This part closes the back of a twin mains outlet in a power strip and holds its conductors in place. Distances are behind the strip's face; x and y start at the middle of the pair.

- The outlet moulding ends at 17.6 mm and is 32.4 mm wide there. Each side has windows 4.4 mm wide at y -10.9 and 13.3, whose rear edge lies at 13.6 mm and front edge at 11.4 mm.
- Three live or earth rails, 4 mm wide, run along y at x -7, 0 and 7. Their backs lie at 19 mm and need support: plugs push with up to 50 N per outlet.
- Barriers 1.2 mm thick at x ±3.5, 45 mm long, reach 21 mm.
- At a bank's end, wire terminals 6.5 mm wide lie on the rails' lines, with backs at 20.6 mm, around y ±37. They must be strapped down, as must a 4.5 mm ribbon cable behind the cap.
- The next cap follows at 83.8 mm; together they must cover the rails.
- Self-extinguishing; 80,000 a year.

Flame-retardant polycarbonate gives insulation and springy legs in one moulding. The plate is 36.6 x 83.2 mm and 2 mm thick, so caps at 83.8 mm pitch leave only 0.6 mm between them. Side walls 21 mm apart close the trough round the rails.

Three ribs, 3 mm high, stand behind the rails and pass the push of the plugs into the plate. Two lower cross ribs back the terminals.

Four legs, 1.2 mm thick, carry hooks that reach about 0.55 mm into the windows. With both outlets pushed at 50 N, each hook bears 25 N on 4 x 0.55 mm, or 11 MPa. Openings in the plate under the hooks let the mould's core form them, so the tool simply opens and shuts.

Eight slots of 1.5 x 3 mm take cable ties. Those at y ±37 strap the terminals, those at y ±31 the ribbon at the cap's edge.

The part in FreeCAD (millimetres):

```python
"""Outlet cap. z = 0 is the strip's face and z points out of it, so distances behind the face are negative here."""

import math

import FreeCAD as App
import Part
from FreeCAD import Vector

PAIR_PITCH = 83.8
OUTLET_YS = (-12.1, 12.1)
POLES = {"line": (-7, 2), "earth": (0, -2), "neutral": (7, 2)}
CORE_H = 18
WALL, FLOOR, DRAFT, ROOT_R = 1.2, 1.6, 0.6, 0.4
RIM_H = 2
BACK = RIM_H - CORE_H - FLOOR
SNAP_YS = [y + 1.2 for y in OUTLET_YS]  # the cap's latches, in line with the outlet's windows
LATCH_W, LATCH_Z, LATCH_H, LATCH_PLAY = 4, -13.6, 2.2, 0.1
CAP, CAP_Z, CAP_T = (36.6, PAIR_PITCH - 0.6), -22, 2  # end to end, the caps cover the rails
TROUGH = 21
RIB_L = 45
TIE_SLOT, TIE_X, RIBBON_TIE_Y, TERMINAL_TIE_Y = (1.5, 3), 12.3, 31, 37  # slots for cable ties, from TIE_X outward
LEG_X, LEG_T, HOOK = 16.3, 1.2, 0.6  # inner face and thickness of the cap's legs
CLIP_T = 0.6
RAIL_T = 0.8
RAIL_Z = BACK - CLIP_T - RAIL_T  # the contacts' weld lugs, CLIP_T thick, lie between the rails and the back of the outlet moulding
RECEPTACLE = (6.5, 4)
RECEPTACLE_Z = RAIL_Z + (RAIL_T - RECEPTACLE[1]) / 2
PLAY = 0.4


def tapered_block(x, y, z, size_x, size_y, height, taper):
    """Block centred on x, y that stands on z and narrows upward by taper degrees on each side."""
    inset = height * math.tan(math.radians(taper))
    a, b = size_x / 2, size_y / 2
    block = Part.makeWedge(-a, 0, -b, -b + inset, -a + inset, a, height, b, b - inset, a - inset)
    block.rotate(Vector(0, 0, 0), Vector(1, 0, 0), 90)  # the wedge narrows along y
    block.translate(Vector(x, y, z))
    return block


def latch_windows():
    """Openings in the cap, through which the mould forms its latches."""
    height = LATCH_Z + LATCH_PLAY - CAP_Z + CAP_T
    return [
        tapered_block(side * (LEG_X - 1), y, CAP_Z - CAP_T, 2.5, LATCH_W + PLAY, height, DRAFT)
        for side in (-1, 1)
        for y in SNAP_YS
    ]


tip = LATCH_Z + LATCH_H - 0.2

cap = Part.makeBox(CAP[0], CAP[1], CAP_T, Vector(-CAP[0] / 2, -CAP[1] / 2, CAP_Z - CAP_T))
cap = cap.makeFillet(1.5, [e for e in cap.Edges if abs(e.CenterOfMass.z - (CAP_Z - CAP_T / 2)) < 0.1])

# side walls
walls = [
    tapered_block(side * (TROUGH + WALL) / 2, 0, CAP_Z, WALL, CAP[1] - 1, BACK - CAP_Z, 1)
    for side in (-1, 1)
]

# ribs that back the rails
rail_ribs = [tapered_block(x, 0, CAP_Z, WALL, RIB_L, RAIL_Z - CAP_Z, 1) for x, _ in POLES.values()]

# ribs that back the receptacles
receptacle_ribs = [
    tapered_block(0, y, CAP_Z, TROUGH + WALL, WALL, RECEPTACLE_Z - CAP_Z, 1)
    for y in (-TERMINAL_TIE_Y, TERMINAL_TIE_Y)
]

# legs
legs = [
    tapered_block(side * (LEG_X + LEG_T / 2), y, CAP_Z, LEG_T, LATCH_W + 3, tip - CAP_Z, DRAFT)
    for side in (-1, 1)
    for y in SNAP_YS
]

cap = cap.multiFuse(walls + rail_ribs + receptacle_ribs + legs).removeSplitter()

# roots of the walls, ribs and legs, without the plate's outline
roots = []
for edge in cap.Edges:
    centre = edge.CenterOfMass
    if (
        isinstance(edge.Curve, Part.Line)
        and abs(centre.x) < CAP[0] / 2 - 0.1
        and abs(centre.y) < CAP[1] / 2 - 0.1
        and abs(centre.z - CAP_Z) < 0.1
    ):
        roots.append(edge)
cap = cap.makeFillet(ROOT_R, roots)

latches = []
for y in SNAP_YS:
    profile = [
        (LEG_X + 0.3, LATCH_Z),
        (LEG_X + 0.3, tip),
        (LEG_X - HOOK, LATCH_Z + LATCH_PLAY + 0.5),
        (LEG_X - HOOK, LATCH_Z),
    ]
    points = [Vector(x, y - LATCH_W / 2, z) for x, z in profile]
    latch = Part.Face(Part.makePolygon(points + points[:1])).extrude(Vector(0, LATCH_W, 0))
    latches += [latch, latch.mirror(Vector(0, 0, 0), Vector(1, 0, 0))]
cap = cap.multiFuse(latches).removeSplitter()

for window in latch_windows():
    cap = cap.cut(window)

for y in (RIBBON_TIE_Y, TERMINAL_TIE_Y):
    for slot_x in (-TIE_X - TIE_SLOT[0], TIE_X):
        for slot_y in (-y, y):
            corner = Vector(slot_x, slot_y - TIE_SLOT[1] / 2, CAP_Z - CAP_T)
            cap = cap.cut(Part.makeBox(TIE_SLOT[0], TIE_SLOT[1], CAP_T, corner))

result = cap.removeSplitter()
Part.show(result)
```
